A press ram slides on four upright columns, 12.5 up and down about once a minute. This piece guides it on one column. Datum: column axis, top face of the ram plate, in mm.

- Column: hard-chromed steel, Ø59.8.
- Ram plate: 40 thick steel with a Ø72 bore.
- Side load: up to 3.2 kN, standing still under full press force. That is a quarter of the 12.6 kN from the sloping drive.
- A bought rod wiper, Ø70 outside and 7 high in its seat, keeps dirt out from above.
- Cleanroom grease must reach the column through an M6 nipple that can be got at from the side, above the plate.
- Room: a beam passes 47 from the axis, 22 above the raised plate.
- 40 a year.

Short strokes under side load suit a greased plain bearing. I turn it from cast CuSn12 tube, with seat and bore in one chucking so that they run true.

The Ø60 bore gives 0.2 of play. The seat is 72.08 in a 72 bore, so it is pressed in. Even if the bore closed by that whole 0.08, about 0.12 of play would remain.

The bush is 72 long and reaches 14 below the plate. Less the grease groove, 60 of bore bears on the column: 3,200 N / (60 × 60 mm²) = 0.9 MPa, which is light for bronze.

A flange rests on the plate. At Ø88 it passes the beam with 3 to spare. Its 18 thickness holds the wiper's seat on top and, below that, a tapped M6 hole from the side. The hole leads to a groove 4 wide and 1 deep round the column.

The model, in build123d:

```python
"""Ram bush. A wiper sits in its mouth; grease comes in through the flange, into a groove round the column."""

from build123d import *

COLUMN_D = 60
RAM_BUSH = (72, 72, 88, 18)                     # outside, length, flange, its thickness
ROD_WIPER, GREASE_GROOVE, BUSH_NIPPLE_Z = (70, 7), (4, 1), 5  # the wiper's seat; the groove's width and depth
TIGHT = 0.03
SEAT_S6 = 0.08
X, Y, Z = Vector(1, 0, 0), Vector(0, 1, 0), Vector(0, 0, 1)
ADD, CUT = Mode.ADD, Mode.SUBTRACT
MIDDLE = [(0, 0)]


def about(size, middle=0):
    return middle - size / 2, middle + size / 2


def across(axis, at):
    return {"x": Plane.YZ.offset(at), "y": Plane.XZ.offset(-at), "z": Plane.XY.offset(at)}[axis]


def pull(sketch, axis, span, mode):
    extrude(sketch.sketch, amount=abs(span[1] - span[0]), dir={"x": X, "y": Y, "z": Z}[axis], mode=mode)


def bosses(axis, span, d, places=MIDDLE, bore=0, mode=ADD):
    with BuildSketch(across(axis, min(span))) as sketch:
        with Locations(*places):
            Circle(d / 2)
            if bore:
                Circle(bore / 2, mode=CUT)
    pull(sketch, axis, span, mode)


def holes(axis, span, d, places=MIDDLE):
    bosses(axis, span, d, places, mode=CUT)


def turned(outline, mode=ADD):
    """A solid of revolution about z from corners (radius, z)."""
    with BuildSketch(Plane.XZ) as sketch:
        Polygon(*outline, align=None)
    revolve(sketch.sketch, Axis.Z, mode=mode)


d, length, flange, rim = RAM_BUSH
bore, seat, mouth, floor = COLUMN_D / 2, (d + SEAT_S6) / 2, (ROD_WIPER[0] - TIGHT) / 2, rim - ROD_WIPER[1]
with BuildPart() as bush:
    turned([(bore, floor), (mouth, floor), (mouth, rim - 1), (mouth + 0.5, rim), (flange / 2 - 0.5, rim), (flange / 2, rim - 0.5), (flange / 2, 0), (seat, 0),
            (seat, rim - length + 2), (d / 2 - 0.5, rim - length), (bore + 1, rim - length), (bore, rim - length + 1)])
    holes("z", about(GREASE_GROOVE[0], BUSH_NIPPLE_Z), COLUMN_D + 2 * GREASE_GROOVE[1])
    holes("x", (0, flange / 2), 6, [(0, BUSH_NIPPLE_Z)])

result = bush.part
```
